Needed: the piece that fixes a landing leg under a quadcopter's hub. Measure from the hub's centre, x toward the leg.

- Hub: a flat plate, 1.6 mm thick, which ends at x 55. It may be drilled, and nuts fit above it.
- Leg: a tube of 16 mm outside and 12 mm bore, which may be drilled. It leans outward by 19°, and its axis meets the plate's underside at x 37.2. Its end should bear on the plate.
- In the way under the plate: M3 nuts at x 36.1, y ±21.2 and x 49.9, y ±35; posts of 5.2 mm at x 24.7, y ±24.7.
- Landing: 35 N in any horizontal direction, 165 mm below the plate, and 2.4 N m of twist about the leg.
- A damaged leg must come out with hand tools.
- 4,000 a year, the same piece left and right.

The drift makes 35 x 165 = 5.8 N m, and a thin plate hates that at one spot. So I spread it with a flange 4.5 mm thick. Its waist is 33 mm wide and passes the nearer nuts by 1.5 mm; beyond them it widens to wings of 54 mm. Four M3 screws stand in pairs 27 mm apart, so a sideways drift pulls each screw of one pair by about 107 N.

A closed sleeve, 21 mm outside and 18 mm long, holds the leg as a push fit in a 16.05 mm bore. The bore runs right through, so the leg stands on the plate. An M3 bolt across the leg stops it from turning or dropping out, with flat pads for its head and nut.

It is moulded in glass-filled nylon, parted through the leg's axis, with slides along that axis for the bore and the flange's face. The flange's holes slant to the slides, so they are drilled. Two tapered pegs locate the piece in the plate.

The model, in CadQuery:

```python
"""Leg socket. The same for both legs. The origin is where the leg's axis meets the hub's underside; the leg leans toward +x."""

from math import cos, radians, sin, tan
import cadquery as cq

TUBE_D = 16
SKID_D = 10
M3_HOLE = 3.2
GEAR_H = 170  # underside of the hub to underside of the skid tube
TRACK, SPLAY = 188, 19
FOAM_D = 19
SOCKET_D, SOCKET_L, SOCKET_BOLT, SOCKET_PAD_D, SOCKET_PAD = 21, 18, 13, 7, 11
SOCKET_BORE, SOCKET_LEAD, SOCKET_BLEND = 16.05, 0.5, 1  # a push fit on the leg
FLANGE_INNER, FLANGE_WAIST, FLANGE_WING, FLANGE_OUTER = 19.5, 40.5, 45, 54
FLANGE_W, WING_W, FLANGE_T, FLANGE_R, FLANGE_DRAFT = 33, 54, 4.5, 3, 0.6
FLANGE_SCREWS = ((23.5, 12.5), (50.5, 23))  # and their mirror images
PILOT_D, PILOT_H, PILOT_TAPER = 3.1, 1.5, 22  # two tapered pegs that locate it in the bottom plate
DRAFT, CORE_DRAFT = 1.5, 3
SKID_Z = FOAM_D / 2
HUB_Z = SKID_Z - SKID_D / 2 + GEAR_H
SOCKET_X = TRACK / 2 - (HUB_Z - SKID_Z) * tan(radians(SPLAY))
FLANGE_HOLES = [(x - SOCKET_X, side * y) for x, y in FLANGE_SCREWS for side in (-1, 1)]
PILOTS = [(x - SOCKET_X, 0) for x, _ in FLANGE_SCREWS]
LEG_PLANE = cq.Plane(
    origin=(0, 0, 0),
    xDir=(cos(radians(SPLAY)), 0, sin(radians(SPLAY))),
    normal=(sin(radians(SPLAY)), 0, -cos(radians(SPLAY))),
)  # in the socket: z runs down the leg
BOLT_PLANE = cq.Plane(
    origin=LEG_PLANE.toWorldCoords((0, 0, SOCKET_BOLT)).toTuple(),
    xDir=(1, 0, 0),
    normal=(0, 1, 0),
)


def socket_seat():
    """The leg's seat, with an eased mouth; z runs down the leg."""
    r = SOCKET_BORE / 2
    return (
        cq.Workplane("XZ")
        .polyline([(0, -TUBE_D), (r, -TUBE_D), (r, SOCKET_L - 2 * SOCKET_LEAD), (r + SOCKET_LEAD, SOCKET_L), (0, SOCKET_L)])
        .close()
        .revolve(360, (0, 0), (0, 1))
    )


def flange_under(y):
    """The flange's thickness, which falls by its draft toward front and rear."""
    return FLANGE_T - abs(y) * tan(radians(FLANGE_DRAFT))


def socket_moulding():
    """A socket before its flange is drilled; it is drafted from y = 0."""
    lean = tan(radians(DRAFT))
    waist, wing = FLANGE_W / 2, WING_W / 2
    side = [(FLANGE_OUTER - lean * wing, wing), (FLANGE_WING, wing), (FLANGE_WAIST, waist), (FLANGE_INNER + lean * waist, waist)]
    seat = socket_seat().val().moved(LEG_PLANE.location)

    # Flange, with the underside of its +y half carried right across
    drafted = (
        cq.Workplane("YZ")
        .polyline([(-WING_W, flange_under(WING_W) - 2 * FLANGE_T), (WING_W, -flange_under(WING_W)), (WING_W, 0), (-WING_W, 0)])
        .close()
        .extrude(FLANGE_OUTER, both=True)
    )
    flange = (
        cq.Workplane("XY", origin=(-SOCKET_X, 0, -2 * FLANGE_T))
        .polyline([(FLANGE_OUTER, 0), *side, (FLANGE_INNER, 0), *[(x, -y) for x, y in reversed(side)]])
        .close()
        .extrude(2 * FLANGE_T)
        .edges("|Z")
        .filter(lambda e: abs(e.Center().y) > 1)
        .fillet(FLANGE_R)
        .intersect(drafted)
    )

    # Sleeve, which leans outward
    above = (
        cq.Workplane("XY", origin=(0, 0, -FLANGE_T / 2))
        .rect(2 * WING_W, 2 * WING_W)
        .extrude(WING_W)
    )
    sleeve = (
        cq.Workplane(cq.Plane(origin=(0, 0, 0), xDir=(0, -1, 0), normal=LEG_PLANE.zDir))
        .workplane(offset=-FLANGE_T)
        .circle(SOCKET_D / 2)
        .extrude(SOCKET_L + FLANGE_T)
        .cut(above)
    )

    # The +y half, blended, and its mirror image
    half_space = cq.Workplane("XZ").rect(4 * WING_W, 4 * WING_W).extrude(-WING_W)
    half = (
        flange.union(sleeve)
        .edges()
        .filter(lambda e: e.geomType() == "ELLIPSE" and e.Length() > 3 * FLANGE_R)
        .fillet(SOCKET_BLEND)
        .intersect(half_space)
    )
    socket = half.union(half.mirror("XZ"))

    # Pads under the cross bolt's head and nut
    pad_r, pad_l = SOCKET_PAD_D / 2, TUBE_D / 4
    for way in (-1, 1):
        pad = cq.Solid.makeCone(
            pad_r,
            pad_r + pad_l * tan(radians(CORE_DRAFT)),
            pad_l,
            BOLT_PLANE.toWorldCoords((0, 0, way * SOCKET_PAD)),
            cq.Vector(0, -way, 0),
        )
        socket = socket.union(cq.Workplane(obj=pad))

    bolt = cq.Workplane(BOLT_PLANE).circle(M3_HOLE / 2).extrude(SOCKET_PAD, both=True)
    socket = socket.cut(cq.Workplane(obj=seat)).cut(bolt)

    pilot_r = PILOT_D / 2
    for x, y in PILOTS:
        pilot = cq.Solid.makeCone(
            pilot_r,
            pilot_r - PILOT_H * tan(radians(PILOT_TAPER)),
            PILOT_H,
            cq.Vector(x, y, 0),
            cq.Vector(0, 0, 1),
        )
        socket = socket.union(cq.Workplane(obj=pilot))
    return socket


screws = cq.Workplane("XY").pushPoints(FLANGE_HOLES).circle(M3_HOLE / 2).extrude(-FLANGE_T)

result = socket_moulding().cut(screws)
```
